The base joint of a robot arm turns the whole arm through one output piece, 300 of which are needed a year.

Datum: the front face of the gear's toothed ring.

- That ring is 135 mm across, with 12 M6 screws on a 120 mm circle.
- The joint's housing stands still. Its mouth, with a shaft seal in it, is 2 mm behind.
- The rotor's front bearing, 42 mm outside and 7 mm wide, starts 1 mm ahead. A preload spring ahead of it needs 1.2 mm.
- A cable tube of 21.5 mm is held on the axis without play, its end 20.6 mm ahead.
- The arm's cast shoulder slips over the piece. Its socket is 142 mm in bore and its floor is 13.5 mm ahead. Outside it is 156 mm, with a seat 1.5 mm deep for a cover band. The casting yields at about 165 MPa.
- A cable anchor has two M3 holes, 62 mm apart.

Peak torque is 730 N m. The arm's next joint lies crosswise and has the same drive, so tilting reaches about 730 N m too. The shoulder must come off from outside.

The shoulder hides the front face once it is on, so it has to be fastened through the rim. The piece is a disc of 7075-T6, turned so that all its seats are concentric.

Its rim is 141.9 mm across and 15 mm long. Eight M5 screws and four 6 mm dowels enter it radially. Torque loads each dowel with 730 / (4 x 0.071) = 2.6 kN. In tilting, the shoulder's floor bears on one edge of the disc, with one dowel 0.142 m away and two 0.071 m away. The far one takes 730 x 0.142 / (0.142² + 2 x 0.071²) = 3.4 kN, at right angles to the first load. Together that is 4.3 kN on 5.2 mm of casting, or 137 MPa, without any help from the screws. The casting yields at 165 MPa.

The 12 axial screws to the gear are sunk below the face and stand half a step from the radial holes, so the two sets miss each other.

At the rear, a 135 mm recess fits over the toothed ring. A 42 mm bore takes bearing and spring. A central boss, 50 mm across, lengthens the cable tube's press seat to 11.4 mm and ends in a lip that stops the tube.

The model, in CadQuery:

```python
"""Large rim flange. The output of a joint whose next link slips over it and is held by radial screws and dowels.
z = 0 is the mouth of the joint's housing, 2 mm behind the front face of the gear's toothed ring (the circular spline); +z points to the next link."""

import math
import cadquery as cq

GAP = 0.5  # between two links that turn on each other
WIDE_PLAY = 0.1  # off a spigot in its H7 bore, over 100 across
TIGHT = 0.02  # dowels in their reamed holes
LEAD = 0.5  # lead-in chamfers
SINK = 0.3  # countersunk heads below a round face
BAND_T = 1.5
PITCH = {3: 0.5, 4: 0.7, 5: 0.8, 6: 1, 8: 1.25, 10: 1.5}
CLEAR = {3: 3.4, 4: 4.5, 5: 5.5, 6: 6.6, 8: 9, 10: 11}
HEAD_D = {3: 5.5, 4: 7, 5: 8.5, 6: 10, 8: 13, 10: 16}  # ISO 4762
outside = 156
tube = (21.5, 19)
gear_d, gear_pitch = 135, 101.6
front = (30, 42, 7)
flange = (142, 15.5, 50, 24)
spline = (6, 30, 12, 120)
rim = (5, 16, 12)
SPLINE_TOP = 2  # the circular spline's front face
SPRING = 1.2  # room for the wave spring ahead of the front bearing
z_rim = (flange[1] + SPLINE_TOP) / 2


def on_rim(count, d, z, start=0):
    """Places round a cylinder, with Z pointing outward."""
    places = []
    for k in range(count):
        angle = math.radians(start + 360 * k / count)
        x, y = math.cos(angle), math.sin(angle)
        places.append(cq.Plane(origin=(d / 2 * x, d / 2 * y, z), xDir=(0, 0, 1), normal=(x, y, 0)))
    return places


def pinned(places):
    """A ring of radial fasteners: the places of its screws, and of the four dowels that clock the link and take its moments without play."""
    step = len(places) // 4
    return [p for k, p in enumerate(places) if k % step], places[::step]


def screw_hole(m, depth, place):
    """A blind tapped hole, with its tap drill running on by two pitches."""
    thread = cq.Workplane(place).circle(m / 2).extrude(-depth)
    return thread.union(cq.Workplane(place).circle((m - PITCH[m]) / 2).extrude(-depth - 2 * PITCH[m]))


def dowel_hole(m, depth, place):
    """Sleeve and spigot have pilot holes only, until they are screwed together on their butt faces. Each hole is then drilled and reamed through both at once,
    so that its dowel is tight in both. The two are numbered, washed and kept as a pair."""
    return cq.Workplane(place).circle((m + 1 - TIGHT) / 2).extrude(-depth)


# half section, in radius and z
d, top, boss, crown = flange
floor, relief = SPLINE_TOP + 1 + front[2] + SPRING, round(gear_pitch + 1.5)
r_spigot, r_boss, r_recess = (d - WIDE_PLAY) / 2, boss / 2, gear_d / 2
r_seat, r_tube, r_lip = front[1] / 2, tube[0] / 2, tube[1] / 2
edge, bevel = 0.8, 0.3
bend = edge * (1 - math.sqrt(0.5))

piece = (
    cq.Workplane("XZ")
    .moveTo(r_lip + edge, crown)
    .lineTo(r_boss - LEAD, crown)
    .lineTo(r_boss, crown - LEAD)
    .lineTo(r_boss, top)
    .lineTo(r_spigot - LEAD, top)
    .lineTo(r_spigot, top - LEAD)
    .lineTo(r_spigot, GAP + LEAD)
    .lineTo(r_spigot - LEAD, GAP)
    .lineTo(r_recess + bevel, GAP)
    .lineTo(r_recess, GAP + bevel)
    .lineTo(r_recess, SPLINE_TOP)
    .lineTo(relief / 2, SPLINE_TOP)
    .lineTo(relief / 2, SPLINE_TOP + 1)
    .lineTo(r_seat + LEAD, SPLINE_TOP + 1)
    .lineTo(r_seat, SPLINE_TOP + 1 + LEAD)
    .lineTo(r_seat, floor)
    .lineTo(r_tube + bevel, floor)
    .lineTo(r_tube, floor + bevel)
    .lineTo(r_tube, crown - 1.4)
    .lineTo(r_lip, crown - 1.4)
    .lineTo(r_lip, crown - edge)
    .threePointArc((r_lip + bend, crown - bend), (r_lip + edge, crown))
    .close()
    .revolve(360, (0, 0, 0), (0, 1, 0))
)

# circular spline screws and anchor screws
m, _, count, circle = spline
anchor_r = (boss + 12) / 2
anchors = [(anchor_r, 0), (-anchor_r, 0)]
piece = (
    piece.copyWorkplane(cq.Workplane("XY", origin=(0, 0, top)))
    .polarArray(circle / 2, 0, 360, count)
    .cboreHole(CLEAR[m], HEAD_D[m] + 0.5, m + 0.5)
    .pushPoints(anchors)
    .hole(3, 7)
    .pushPoints(anchors)
    .hole(3 - PITCH[3], 7 + 2 * PITCH[3])
)

# link screws and link dowels
wall = (outside - d) / 2 - BAND_T - SINK
depth = round(rim[1] - wall + 1.5, 1)
screws, dowels = pinned(on_rim(rim[2], d, z_rim, 180 / rim[2]))
for place in screws:
    piece = piece.cut(screw_hole(rim[0], depth, place))
for place in dowels:
    piece = piece.cut(dowel_hole(rim[0], depth, place))

result = piece
```
